This is the forearm of a palletizing robot; the shoulder must lift it, so every kilo counts. 300 a year, 0 to 45 °C. Origin on the elbow axis, x forward, y left, z up, arm level.
- Elbow: shaft face at y -84, six M12 on a 68 mm circle. A 40 mm axle crosses the arm from there, and a cap in a 108 mm bore at y 169 holds its far end.
- On the axle sits a levelling plate that keeps its attitude while the arm dips by 110°. Its pins stand 160 mm out at -20° and 90 mm out at 35°.
- From the upper pin a rod with 86 mm eyes runs forward at y 87. From the lower pin a second rod with such eyes runs down toward the shoulder at y -10.
- Tail: pin at x -369, z 32, for a rod eye 60 thick, centred on y 111. Pull 18.4 kN.
- Wrist: pivot at x 800, two bearings 50 x 80 x 20. It carries 72 kg, in moves of 2 g.
- All pivots parallel.
- Bolted on: a vacuum tube's bracket with four M8 on the roof, two cable brackets with four and two M6 on the left, and a sensor box with two M5 on the slope ahead of the roof. The user gets two M6 and one M8 on top.
- Two 40 mm buffers on the lower arm stop the elbow. They meet pads under this arm at x 152, z -46 and x -144, z -32, both at y -63.

A hollow box is the lightest shape for this, and a sand casting with a core gives it in one piece. I choose A356 in the T6 temper. Toward the wrist the box is about 96 by 95 mm with walls near 11.

Around the elbow it widens to hold the levelling plate. The plate swings through 110° inside, so the underside is open there and the roof has a window of 240 by 119 mm. Those openings weaken the box. A 14 mm web beside the rod closes it again, and runs out into the roof with a 45 mm radius. Ahead of the elbow the left wall steps in to y 50, and the rod runs free beside it.

The tail is a fork with cheeks of 16 and 20 mm, 72 apart, so the pin is held at both ends.

Fork, cap bore and wrist seat are cut from the left in one set-up, which keeps them parallel. The machine's table then turns the arm for shaft face and axle bore, which are cut from the right. The wrist bores are 79.96 mm at most and 79.94 at least, so the bearings stay tight when the aluminium warms.

The part in build123d (millimetres):

```python
"""Forearm; the names below call it the upper arm."""

import math
from collections import namedtuple
from functools import cache
from build123d import *

ARM = 800  # from the elbow axis to the wrist's
TAIL_LEVER = (370, 175)
REAR_ROD_Y = 111
STOCK = 3  # on cast faces that are machined
DRAFT = 1.2
LEAD = 0.6  # lead-in chamfers
WARM_PRESS = 0.0005  # of the diameter, in aluminium, which grows 0.0003 more than the ring at 45 C
POINT = 0.3  # height of a drill's point, in diameters
PITCH = {4: 0.7, 5: 0.8, 6: 1, 8: 1.25, 10: 1.5, 12: 1.75, 16: 2, 20: 2.5}
TAP_DRILL = {4: 3.3, 5: 4.2, 6: 5, 8: 6.8, 10: 8.5, 12: 10.2, 16: 14}
FRONT = (1, 0, 0)
LEFT = (0, 1, 0)
RIGHT = (0, -1, 0)
UP = (0, 0, 1)
DOWN = (0, 0, -1)
CUT = Mode.SUBTRACT


def polar(length, angle):
    return length * math.cos(math.radians(angle)), length * math.sin(math.radians(angle))


def spot(x=0, y=0, z=0, way=UP):
    """A place on a face; its z points out of the metal."""
    across = Vector(LEFT) if way[0] else Vector(FRONT)
    return Location(Plane((x, y, z), across, way))


def ring(at, radius, angles, start=0):
    """Places on a circle: so many evenly spaced, or at the angles given."""
    angles = [start + 360 * k / angles for k in range(angles)] if isinstance(angles, int) else angles
    return [at * Pos(*polar(radius, a)) for a in angles]


def grid(at, along, across=0):
    """Places at the corners of a rectangle, or at the ends of a line."""
    return [at * Pos(x, y) for x in sorted({-along / 2, along / 2}) for y in sorted({-across / 2, across / 2})]


def lifted(places, height, frame=Location()):
    return [frame * at * Pos(0, 0, height) for at in places]


def rounded_wire(points, radii):
    """A closed polygon with a radius at each corner."""
    corners = []
    for before, p, after, r in zip(points[-1:] + points[:-1], points, points[1:] + points[:1], radii):
        a, b = (before - p).normalized(), (after - p).normalized()
        half = math.radians(a.get_angle(b)) / 2
        corners.append((p + a * (r / math.tan(half)), p + (a + b).normalized() * (r / math.sin(half) - r), p + b * (r / math.tan(half))) if r else (p,))
    edges = []
    for corner, following in zip(corners, corners[1:] + corners[:1]):
        if len(corner) == 3:
            edges.append(Edge.make_three_point_arc(*corner))
        edges.append(Edge.make_line(corner[-1], following[0]))
    return Wire(edges)


def outline(corners, radius=0):
    """A sketch from corners (u, v) or (u, v, radius), anticlockwise."""
    return Face(rounded_wire([Vector(*c[:2]) for c in corners], [c[2] if len(c) > 2 else radius for c in corners]))


def oblong(u0, u1, v0, v1, radius=0):
    return outline([(u0, v0), (u1, v0), (u1, v1), (u0, v1)], radius)


def panel(width, height, radius=0):
    return oblong(-width / 2, width / 2, -height / 2, height / 2, radius)


def disc(d, u=0, v=0):
    return Face(Wire.make_circle(d / 2, Plane((u, v, 0))))


def prism(sketch, z0, z1, at=Location(), edge=0, crown=0, taper=0, mode=Mode.ADD):
    """Extrudes a sketch along the z of a place; edge rounds both ends, crown the upper one."""
    with BuildPart() as feature:
        extrude(Pos(0, 0, z0) * sketch, z1 - z0, dir=UP, taper=taper)
        ends = feature.faces().filter_by(Plane.XY).sort_by(Axis.Z)
        if edge or crown:
            fillet(ends[-1].edges() + (ends[0].edges() if edge else []), edge or crown)
    add(at * feature.part, mode=mode)


def sideways(sketch, y0, y1, **how):
    """Extrudes a side view (x, z) from y0 to y1."""
    prism(sketch, -y1, -y0, Location(Plane.XZ), **how)


def lengthways(sketch, x0, x1, **how):
    """Extrudes a front view (y, z) from x0 to x1."""
    prism(sketch, x0, x1, Location(Plane.YZ), **how)


def sculpt(rows, axes, parting, blend=30, mode=Mode.ADD):
    """Lofts a cast link through rows (station, side, side, low, high, edge radius), with a blend at each row.

    axes names the directions of station, sides and pull; the sides lean in from the parting."""
    def section(row):
        s, u0, u1, v0, v1, r = row
        low, high = (abs(v - parting) * math.tan(math.radians(DRAFT)) for v in (v0, v1))
        corners = [(u0, parting), (u0 + low, v0), (u1 - low, v0), (u1, parting), (u1 - high, v1), (u0 + high, v1)]
        return rounded_wire([Vector(*((s, *c)[axes.index(a)] for a in "xyz")) for c in corners], [0, r, r, 0, r, r])

    def between(a, b, share):
        return [p + (q - p) * share for p, q in zip(a, b)]

    stretches, start = [], rows[0]
    for before, row, after in zip(rows, rows[1:], rows[2:]):
        come, go = (between(row, other, min(0.42, blend / abs(other[0] - row[0]))) for other in (before, after))
        stretches += [[start, come], [come, between(row, between(come, go, 0.5), 0.5), go]]
        start = go
    stretches.append([start, rows[-1]])
    faces = [Face(section(rows[0])), Face(section(rows[-1]))]
    for stretch in stretches:
        faces += Shell.make_loft([section(row) for row in stretch], ruled=len(stretch) == 2).faces()
    add(Solid(Shell(faces)).fix(), mode=mode)


def spin(corners, at=Location(), mode=Mode.ADD):
    """Revolves (radius, z) corners about the z of a place."""
    with BuildPart() as feature:
        revolve(Plane.XZ * outline(corners), Axis.Z)
    add(at * feature.part, mode=mode)


Cut = namedtuple("Cut", "kind at d depth over inner length", defaults=[0, 0, 0])


def tapped(places, size, depth, over=0):
    return [Cut("tap", at, size, depth, over) for at in places]


def sunk(places, d, depth=0, over=STOCK + 1, inner=0):
    """Round faces and counterbores; over: the metal above the place, inner: the hole that is there already."""
    return [Cut("sink", at, d, depth, over, inner) for at in places]


def bored(places, d, depth, inner=0):
    """Seats with a lead-in: H7, but 0 to -0.02 for the wrist bearings."""
    return [Cut("bore", at, d, depth, 0, inner) for at in places]


def aluminium_seat(bearing):
    return round(bearing[1] * (1 - WARM_PRESS), 2)


def pilot_hole(cut):
    """Diameter and full depth of the drill that makes or starts a hole."""
    if cut.kind == "tap":
        return TAP_DRILL[cut.d], cut.depth + 2 * PITCH[cut.d]
    return (cut.d - 0.2, cut.depth + 0.5) if cut.kind == "ream" else (cut.d, cut.depth)


@cache
def swept(cut):
    """The room that one feature takes out."""
    r, top = cut.d / 2, cut.over + 0.3
    with BuildPart() as room:
        if cut.kind == "flat":
            prism(panel(cut.length, cut.d, 10), 0, cut.over)
        elif cut.kind == "ledge":
            prism(oblong(-r, r, 0, STOCK + 1), 0, cut.over)
        elif cut.kind == "sink":
            prism(disc(cut.d), -cut.depth, cut.over)
        elif cut.kind == "undercut":
            prism(disc(cut.d), -cut.depth, cut.length - cut.depth)
        elif cut.kind == "groove":
            prism(disc(cut.d) - disc(cut.inner), -cut.depth, 0)
        elif cut.kind == "spigot":
            spin([(cut.inner / 2, -cut.depth), (r, -cut.depth), (r, 0), (cut.inner / 2 - LEAD, 0), (cut.inner / 2, -LEAD)])
        elif cut.kind == "bore":
            spin([(0, -cut.depth), (r, -cut.depth), (r, -LEAD), (r + LEAD, 0), (0, 0)])
        else:
            d, depth = pilot_hole(cut)
            step = [(d / 2, -cut.depth), (r, -cut.depth)] if d < cut.d else []
            spin([(0, -depth - POINT * d), (d / 2, -depth), *step, (r, top), (0, top)])
    return room.part.solid()


def machine(cuts):
    """Takes out faces and seats, then grooves and holes."""
    for kinds in (("flat", "ledge", "sink", "spigot", "bore"), ("undercut", "groove", "drill", "ream", "tap")):
        rooms = [c.at * swept(c._replace(at=None)) for c in cuts if c.kind in kinds]
        if rooms:
            add(rooms, mode=CUT)


HERE = Location()
TAIL = polar(*TAIL_LEVER)
LEVER_FACE = 35
ROD_BEARING = (30, 55, 34)
FORK = (58, 74, 146, 166)  # faces of the two cheeks, along y
FORK_D, FORK_BORE = 104, 56
FORK_SCREWS = ring(HERE, 40, 12, 15)


def fork_cuts():
    outer, inner = spot(TAIL[0], FORK[3], TAIL[1], LEFT), spot(TAIL[0], REAR_ROD_Y - LEVER_FACE, TAIL[1], LEFT)
    return [*sunk([outer], FORK_D + 4), *bored([outer], FORK_BORE, 21), *sunk([inner], 52), *bored([inner], ROD_BEARING[0], 17.5, 24), *tapped(lifted(FORK_SCREWS, 0, outer), 5, 13)]


def fork_end():
    sideways(disc(FORK_D + 2, *TAIL), FORK[0] - 1, FORK[3] + 2, edge=4)


def fork_slot(floor):
    with BuildPart() as slot:
        sideways(outline([(-445, -70), *floor, (-445, 150)]), FORK[1], FORK[2])
        sideways(disc(48, *TAIL), FORK[1], REAR_ROD_Y - LEVER_FACE + STOCK, mode=CUT)
        sideways(disc(24, *TAIL), FORK[0] - 6, REAR_ROD_Y)
    add(slot.part)


ELBOW_RING_D = 216
ELBOW_JOINT = -84
ELBOW_STRIKES = [Pos(152, -63, -46), Pos(-144, -63, -32)]  # pads under the upper arm
AXLE_BEARING = (40, 68, 38)
AXLE_SEAT = -37
ELBOW_SCREWS = ring(HERE, 34, 6)
UPPER_PARTING, UPPER_TOP, UPPER_LEFT = 35, 167, 168
UPPER_ROWS = [(-372, FORK[0], 166, -19, 84, 8), (-262, FORK[0], 166, 20, 136, 10), (-190, 54, UPPER_LEFT, 20, UPPER_TOP, 12), (-122, -32, UPPER_LEFT, -8, UPPER_TOP, 13),
              (-72, -79, UPPER_LEFT, -100, UPPER_TOP, 13), (45, -79, UPPER_LEFT, -100, UPPER_TOP, 13), (112, -79, UPPER_LEFT, -44, UPPER_TOP, 13),
              (188, -79, UPPER_LEFT, -44, UPPER_TOP, 13), (242, -79, 136, 17, UPPER_TOP, 13), (305, -78, 98, 17, UPPER_TOP, 13), (430, -70, 50, 19, 126, 13),
              (650, -57, 39, -44, 51, 13), (790, -55, 39, -44, 50, 13)]
UPPER_ROOM = [(-250, 70, 154, 30, 126, 4), (-184, 70, 154, 30, 151, 4), (-114, -14, 154, 8, 150, 8), (-66, -54, 154, -20, 150, 8), (184, -55, 154, -20, 150, 8),
              (240, -59, 121, 29, 150, 5), (302, -63, 85, 29, 153, 5), (427, -59, 38, 30, 114, 4), (648, -46, 28, -33, 41, 4), (725, -45, 28, -33, 41, 4)]
UPPER_MOUTH = [(-62, -49), (256, -49, 44), (256, 44, 40), (196, 44, 8), (196, 134, 8), (172, 149), (-128, 149, 30), (-128, 50, 30)]  # the open underside
UPPER_WEB, UPPER_WEB_Y = [(204, -40), (450, -40), (450, 170), (156, 170), (156, 151), (204, 151, 45)], (48, 66)  # shuts the box beside the levelling rod, and runs out into the roof
ELBOW_BOSS = [(0, -90), (112, -90), (112, -56), (62, AXLE_SEAT - 2, 20), (0, AXLE_SEAT - 2)]
UPPER_SLOT = [(-258, -70), (-275, 20, 20), (-316, 55, 20), (-330, 150)]
UPPER_WINDOW, ROD_ARCH = (-85, 155, -50, 69), (62, 142, -120, 138)
UPPER_STEP = [(-162, -30), (-60, -30), (-60, 72), (-162, 72)]
TAIL_WINDOW = [(-142, 80), (-62, 80), (-75, 146), (-120, 146)]
NOSE_D, NOSE = 124, (-58, 48)
WRIST_BEARING, WRIST_CUP, WRIST_BEARINGS_AT, WRIST_SEAL = (50, 80, 20), 15.5, (-44, 6), (58, 72, 8)  # 32010
WRIST_CUPS, WRIST_CAGE_ROOM = (WRIST_BEARINGS_AT[0] + WRIST_BEARING[2] - WRIST_CUP, WRIST_BEARINGS_AT[1] + WRIST_CUP), 76  # the cups' outer faces
NOSE_SCREWS = ring(HERE, 49, 4, 45)
ACCESS, ACCESS_D, ACCESS_CAP_D = spot(y=UPPER_LEFT + 1, way=LEFT), 108, 136
ACCESS_SCREWS = ring(HERE, 61.5, 4, 45)
TOP_PADS = [spot(x, 120, UPPER_TOP + 6) for x in (88, 168)]
TOP_PAD_SCREWS = [at for pad in TOP_PADS for at in grid(pad, 0, 36)]
SIDE_PAD, NOSE_PAD = spot(159, UPPER_LEFT + 1, 44, LEFT) * Rot(0, 0, 180), spot(660, 42, -4, LEFT) * Rot(0, 0, 180)
SIDE_PAD_SCREWS, NOSE_PAD_SCREWS = grid(HERE, 40, 28), grid(HERE, 30)
NOSE_TOP, TOP_BOSS = spot(718, -8, 55), spot(-76, -54, UPPER_TOP + 3)  # for the user's equipment
TAIL_RECESS = Pos(-224, 106, 152) * Rot(0, -23, 0)
SENSOR_PAD, SENSOR_SCREWS = Pos(505, -6, 104) * Rot(0, 19, 0) * Rot(0, 0, 90), grid(HERE, 0, 70)
UPPER_CUTS = [
    *sunk([spot(y=ELBOW_JOINT, way=RIGHT)], ELBOW_RING_D + 2), *bored([spot(y=ELBOW_JOINT, way=RIGHT)], AXLE_BEARING[0] + 0.02, AXLE_SEAT - ELBOW_JOINT + STOCK + 1),
    *tapped(lifted(ELBOW_SCREWS, 0, spot(y=ELBOW_JOINT, way=RIGHT)), 12, 35),
    *sunk([spot(ARM, NOSE[0], 0, RIGHT)], NOSE_D + 2, inner=66), *bored([spot(ARM, NOSE[0], 0, RIGHT)], WRIST_SEAL[1], WRIST_SEAL[2] + 1, 66),
    *sunk([spot(ARM, NOSE[1], 0, LEFT)], NOSE_D + 2, inner=66), *bored([spot(ARM, NOSE[1], 0, LEFT)], aluminium_seat(WRIST_BEARING), NOSE[1] - WRIST_CUPS[0], 66),
    *sunk([spot(ARM, WRIST_CUPS[0], 0, LEFT)], WRIST_CAGE_ROOM, 6.5, 0, 66), *tapped(lifted(NOSE_SCREWS, 0, spot(ARM, NOSE[1], 0, LEFT)), 5, 13),
    *sunk([ACCESS], ACCESS_CAP_D + 8, inner=ACCESS_D - 2 * STOCK), *bored([ACCESS], ACCESS_D, 22, ACCESS_D - 2 * STOCK),
    *sunk([spot(y=AXLE_SEAT, way=LEFT)], 66), *tapped(lifted(ACCESS_SCREWS, 0, ACCESS), 5, 24),
    *fork_cuts(), *tapped(lifted(SIDE_PAD_SCREWS, 0, SIDE_PAD), 6, 26), *tapped(lifted(NOSE_PAD_SCREWS, 0, NOSE_PAD), 6, 20),
]
UPPER_JIG = [*tapped(TOP_PAD_SCREWS, 8, 27), *tapped(lifted(SENSOR_SCREWS, 0, SENSOR_PAD), 5, 17), *tapped(grid(NOSE_TOP, 0, 30), 6, 16), *tapped([TOP_BOSS], 8, 12)]


@cache
def upper_arm_skin():
    with BuildPart() as skin:
        sculpt(UPPER_ROWS, "xyz", UPPER_PARTING, blend=45)
        fork_end()
        sideways(outline(UPPER_STEP, 16), -76, 40, edge=8)
        sideways(disc(ELBOW_RING_D), ELBOW_JOINT - STOCK, -68)
        sideways(disc(ACCESS_CAP_D + 4), 158, UPPER_LEFT + 1 + STOCK)
        sideways(disc(NOSE_D, ARM), NOSE[0] - STOCK, NOSE[1] + STOCK, edge=5)
        for pad in TOP_PADS:
            prism(panel(30, 66, 8), -10, 0, pad, taper=5)
        for strike in ELBOW_STRIKES:
            prism(oblong(-21, 21, -14, 19, 6), 0, 24, strike, edge=2)
        prism(panel(28, 56, 12), -10, 0, NOSE_TOP, taper=5)
        prism(disc(23), -14, 0, TOP_BOSS, taper=3)
        prism(panel(84, 80, 12), 0, 10, TAIL_RECESS * spot(z=6, way=DOWN), taper=30, mode=CUT)
        prism(panel(50, 94, 8), -8, 0, SENSOR_PAD, taper=22)
        prism(panel(60, 48, 6), -11, 0, SIDE_PAD)
        prism(panel(52, 26, 6), -10, 0, NOSE_PAD)
    return skin.part


@cache
def upper_arm_room():
    with BuildPart() as room:
        sculpt(UPPER_ROOM, "xyz", UPPER_PARTING, blend=45)
        prism(outline(UPPER_MOUTH, 14), -140, 60)
        prism(oblong(*UPPER_WINDOW, 36), 120, 200)
        sideways(outline(UPPER_WEB), *UPPER_WEB_Y, edge=6, mode=CUT)
        lengthways(oblong(*ROD_ARCH, 28), 150, 440)
        sideways(outline(TAIL_WINDOW, 16), -110, 60)
        prism(oblong(560, 612, -26, 6, 15), 30, 120)
        sideways(disc(ACCESS_D - 2 * STOCK), 140, 200)
        sideways(disc(66, ARM), -90, 80)
        fork_slot(UPPER_SLOT)
        prism(oblong(-24, 24, -20, 20, 6), -10, 30, ELBOW_STRIKES[0], crown=5, mode=CUT)
        spin(ELBOW_BOSS, spot(way=LEFT), CUT)
        sideways(disc(62), -90, AXLE_SEAT + STOCK, mode=CUT)
    return room.part


with BuildPart() as arm:
    add(upper_arm_skin())
    add(upper_arm_room(), mode=CUT)
    machine(UPPER_CUTS + UPPER_JIG)

result = arm.part
```
